- The journal on which a plastic arm swings at the side of a mower's cutting head. It must also keep the arm from sliding off.
- Datum: the face of a plastic boss, 13 mm across, with an M6 threaded insert flush in its centre.
- Arm eye: bore 10.3 mm, outside 17 mm, 10.7 mm wide, lying against the boss.
- The arm must stay free when the joint is fully tightened.
- Motion: slow swings of ±19.5°.
- Load: 100 N across the pivot, including the snatch of a lifting strap.
- Wet grass and grit, no lubrication in service.
- Number needed: 20,000 a year.

A collar that clamps hard on the boss while the arm turns round it meets the main demand. The sleeve is 11.3 mm long for an eye of 10.7, so 0.6 mm of end play remains however tight the bolt is.

The outside is 10 mm, and the 6.2 mm bore passes an M6 bolt, which leaves a 1.9 mm wall. A flange 15 mm across and 1.7 mm thick overlaps the eye's bore by more than 2 mm all round and holds the arm on. On the eye's width, 100 N gives 100 / (10 x 10.7) = 0.9 MPa, which is light for polyamide.

The shape is two plain steps along one axis, so it presses straight from powder. At 20,000 a year that suits it better than turning away a 15 mm bar to leave a 10 mm sleeve. Stainless powder stands the wet, and tumbling takes off the press burrs.

The model, in CadQuery:

```python
"""Pivot collar."""

import cadquery as cq

ARM_HALF = 61
PIVOT_D = 10
CASE_BOSS = 50

COLLAR_L, COLLAR_FLANGE, COLLAR_BORE = ARM_HALF - CASE_BOSS + 0.3, (15, 1.7), 6.2


def make_pivot_collar():
    return (
        cq.Workplane("XY")
        .circle(PIVOT_D / 2)
        .circle(COLLAR_BORE / 2)
        .extrude(COLLAR_L)
        .union(
            cq.Workplane("XY", origin=(0, 0, COLLAR_L))
            .circle(COLLAR_FLANGE[0] / 2)
            .circle(COLLAR_BORE / 2)
            .extrude(COLLAR_FLANGE[1])
        )
    )


result = make_pivot_collar()
```
